Several 8 mm shafts and one M8 adjusting spindle in a sewing machine need a stop that can be set anywhere along them. Some of these stops take up end play beside a bearing. Two of them limit the travel of a nut on the spindle, and a hand on the knob can drive the nut against them with about 300 N. At the tightest place another part turns 8.7 mm from the shaft's axis, so nothing may reach further out than that. They are set at assembly, and some of them run in oil splash. Each machine has five, or 1,500 a year.

One ring for all five places keeps the part cheap: 1,500 alike, turned from free-cutting steel bar on an automatic lathe and blackened.

The outside is 16 mm, which leaves 0.7 mm at the tightest place. With an 8 mm bore the wall is 4 mm, exactly the length of a short M4 set screw and one diameter of thread. The middle of the screw's flat end therefore lies level with the rim. Only the edge of that end stands a little proud of the round, at most √(8² + 2²) = 8.25 mm from the axis, and still clears the other part by 0.45 mm as the shaft turns.

The width is also 8 mm. The screw sits in the middle with 2 mm of metal on each side of its thread, and the bore is as long as the shaft is thick, so the ring sits square when the nut runs against it. The 300 N is held by the screw's grip alone, so the shaft needs no groove or flat. The outer edges have 0.4 mm chamfers.

CAD program (OpenSCAD, mm):

```openscad
// Collar.

$fn = 96;

BAR = 8;

d = 4;
edge = 0.4;

outer = 16;
bore = BAR;
width = 8;
wall = (outer - bore) / 2;

eps = 0.01;

// both ends are chamfered
module collar() {
    difference() {
        rotate_extrude()
            polygon([
                [0, 0],
                [outer / 2 - edge, 0],
                [outer / 2, edge],
                [outer / 2, width - edge],
                [outer / 2 - edge, width],
                [0, width]
            ]);
        translate([0, 0, -eps])
            cylinder(d = bore, h = width + 2 * eps);
    }
}

// For a set screw as long as it is thick, through a wall to the shaft in a bore along z.
module set_hole() {
    depth = wall + d / 4;
    translate([outer / 2 - depth, 0, width / 2])
        rotate([0, 90, 0])
            cylinder(d = d, h = depth + eps);
}

difference() {
    collar();
    set_hole();
}
```
